Two arms of a spinning wheel's flyer carry sliding yarn guides alongside the bobbin, 116 mm from the axis, at about 1,040 rpm. Each stands in a crossbar socket of 12 mm bore, 18 deep. Its 4 mm floor has an 8.5 mm hole, through which an M8 screw can pull.

From that floor, the bobbin's winding space runs from 49 to 252 mm, and its rim is 16 mm from the arm's centreline. A guide weighs 3.5 g, grips a 12 mm round by a coil 5.8 mm long, and its loop stands 7.3 behind the coil's front. It is to be stopped in front by a bought 11 x 2 mm rubber ring and at the free end by a rubber cap. A hand may lean on the free end with 100 N, toward or away from the axis. 600 a year.

Spinning loads the arm with its own weight, so I use tube. A wall of 2.5 mm on 12 leaves out a third of a solid rod's mass and costs only about a tenth of its stiffness. The 7 mm bore also takes an M8 thread without drilling.

The weakest section is the groove for the stop ring, 11 mm across. A hand's 100 N, 200 mm away, gives 20 N m / 109 mm³ = 183 MPa there. Drawn 7075-T6 carries that well, with margin for the groove's corners.

The root is turned to 11.95 over 18 mm, for a bond in the socket, and tapped 19 deep for the screw that draws it home. It stays bare for the bond, and the rest is anodised.

The ring's groove is 40 mm from the root's end, which puts the guide's loop level with the front of the winding space. A length of 247 stops it 3.5 mm short of the rear.

The part in CadQuery (millimetres):

```python
"""Arm."""

import cadquery as cq

BAR_Y = 60
ARM_D = 12
ARM_WALL = 2.5
ARM_L = 247
ARM_ROOT_D = 11.95
ARM_DEEP = 18
ARM_FLOOR = 4
ARM_THREAD = 8
ARM_TAP = 19
ARM_Y = BAR_Y + ARM_FLOOR
STOP_Y, STOP_D, STOP_W = 104, 11, 2.5  # groove for the 11 x 2 ring that stops a guide at the front flange

stop = STOP_Y - ARM_Y
arm = (
    cq.Workplane("XZ")
    .polyline([
        (ARM_THREAD / 2, 0),
        (ARM_ROOT_D / 2 - 0.3, 0),
        (ARM_ROOT_D / 2, 0.3),
        (ARM_ROOT_D / 2, ARM_DEEP),
        (ARM_D / 2, ARM_DEEP + 1),
        (ARM_D / 2, stop - STOP_W / 2),
        (STOP_D / 2, stop - STOP_W / 2),
        (STOP_D / 2, stop + STOP_W / 2),
        (ARM_D / 2, stop + STOP_W / 2),
        (ARM_D / 2, ARM_L),
        (ARM_D / 2 - ARM_WALL, ARM_L),
        (ARM_D / 2 - ARM_WALL, ARM_TAP),
        (ARM_THREAD / 2, ARM_TAP),
    ])
    .close()
    .revolve(360, (0, 0, 0), (0, 1, 0))
)

result = arm
```
